Two rows of heating wires in a small gripper must be joined in series at their front ends. This part carries 2.5 A from one row to the other.

Each row ends in a flat ring terminal, 4.4 mm across, held by an M2 screw. The screws stand 6.4 mm apart, 3.2 mm on either side of the centre line. They go up through the terminals and this part into an insulating block 10.4 mm wide, which slides between two side plates 11 mm apart. The part lies flat between block and terminals, and its thickness moves the wires away from the block, so keep it under 1 mm. The terminals may reach 90 °C. We use ten a year.

Two holes and a strip of metal are enough. I cut it by laser from 0.5 mm brass sheet and drill the eyes to 2.2 mm, which lets the M2 screws find their threads. Brass conducts well, stands 90 °C and stays flat under the screws.

Current doesn't set the size. The strip is 3 mm wide, so over 6.4 mm it has about 0.3 mΩ, and 2.5 A makes under 2 mW. A thinner strip would do electrically, but 0.5 mm is easier to handle and clamp.

The eyes have a 2 mm radius, which makes the part 10.4 mm long. It ends flush with the block's sides, so it doesn't stand out towards the plates.

CAD program (CadQuery, mm):

```python
"""Wire bridge. Its origin is the middle of one eye, so the brief's centre line lies at x = 3.2."""

import cadquery as cq

WIRE_Y = 3.2
RING_BORE = 2.2
BRIDGE_W = 3
BRIDGE_T = 0.5
BRIDGE_EYE_R = 2
length = 2 * WIRE_Y
width = BRIDGE_W
thickness = BRIDGE_T
eye_r = BRIDGE_EYE_R
eyes = [(0, 0), (length, 0)]

result = (
    cq.Workplane("XY")
    .box(length, width, thickness, centered=(False, True, False))
    .pushPoints(eyes)
    .circle(eye_r)
    .extrude(thickness)
    .faces(">Z")
    .workplane(origin=(0, 0, 0))
    .pushPoints(eyes)
    .hole(RING_BORE)
)
```
